For a toy robot we need 200,000 a year of one piece with two jobs. In each shin it fits between two strips 13.5 mm apart, on an M3 screw through each, and holds a curved shin plate in front by a central M3 screw. From those side screws the strips reach 4.8 mm forward, and the plate's ends curve back 3.7 mm from its flat middle. Behind each hip one side is screwed to a carrier strip and the other holds a disc. There a child may push edgewise with 17 N, 16 mm out from the carrier's face. Indoor use.

Both jobs need two parallel faces joined by a third, so a U 13.5 mm over its flanges does them with one die.

The shin plate sets the depth. Its ends come back 3.7 mm and the strips come forward 4.8 mm, 8.5 mm together. I put the web's outer face 9 mm ahead of the side screws, which leaves about 0.5 mm.

The hip sets the strength. A push up or down twists the inner flange by 17 × 15.6 = 265 N·mm, and on 9.6 × 0.9 mm of sheet that is about 110 MPa of shear. Stainless steel 430 yields near 150 MPa in shear, so about a quarter is in hand. The flange lies flat on the carrier, which helps, but this needs a test.

A push from the front or rear bends the U instead, and there the carrier doesn't help the web. At the web's hole the moment is 17 × 9.25 = 157 N·mm on 5.6 mm of width. In the 0.76 mm sheet of the kit's other brackets that would be about 290 MPa. The steel yields near 260 MPa in bending, so such a bracket would begin to bend for good. I therefore made the sheet 0.9 mm, which brings the bending to about 210 MPa.

All three holes are 4 mm, since nothing turns here. The die pierces, notches, bends and parts the piece, and tumbling finishes it.

The model, in build123d:

```python
"""Small bracket."""

from build123d import *

PITCH = 10
HOLE = 4
WIDTH = 9.6  # of every strip and bracket
T = 0.9  # the kit's other strips and brackets have 0.76, which a push on the hip disc would bend here
BEND_R = 0.8
SMALL_BRACKET = (13.5, 9, [HOLE], [HOLE])


def row(count):
    """Places of so many holes on the pitch, centred on 0."""
    return [(k - (count - 1) / 2) * PITCH for k in range(count)]


def u_bracket(width, first, flange_holes, web_holes):
    """The web lies on z = 0 along x, and both flanges stand up."""
    last = first + (len(flange_holes) - 1) * PITCH
    height = last + WIDTH / 2
    with BuildPart() as bracket:
        with BuildSketch(Plane.XZ):
            with Locations((0, height)):
                RectangleRounded(width, 2 * height, BEND_R + T)
                RectangleRounded(width - 2 * T, 2 * (height - T), BEND_R, mode=Mode.SUBTRACT)
        extrude(amount=WIDTH / 2, both=True)
        with BuildSketch(Plane.YZ):
            SlotCenterToCenter(2 * last, WIDTH, rotation=90)
            for k, hole in enumerate(flange_holes):
                with Locations((0, first + k * PITCH)):
                    Circle(hole / 2, mode=Mode.SUBTRACT)
        extrude(amount=width, both=True, mode=Mode.INTERSECT)
        for x, hole in zip(row(len(web_holes)), web_holes):
            with Locations((x, 0, T)):
                Hole(hole / 2, T)
    return bracket.part


result = u_bracket(*SMALL_BRACKET)
```
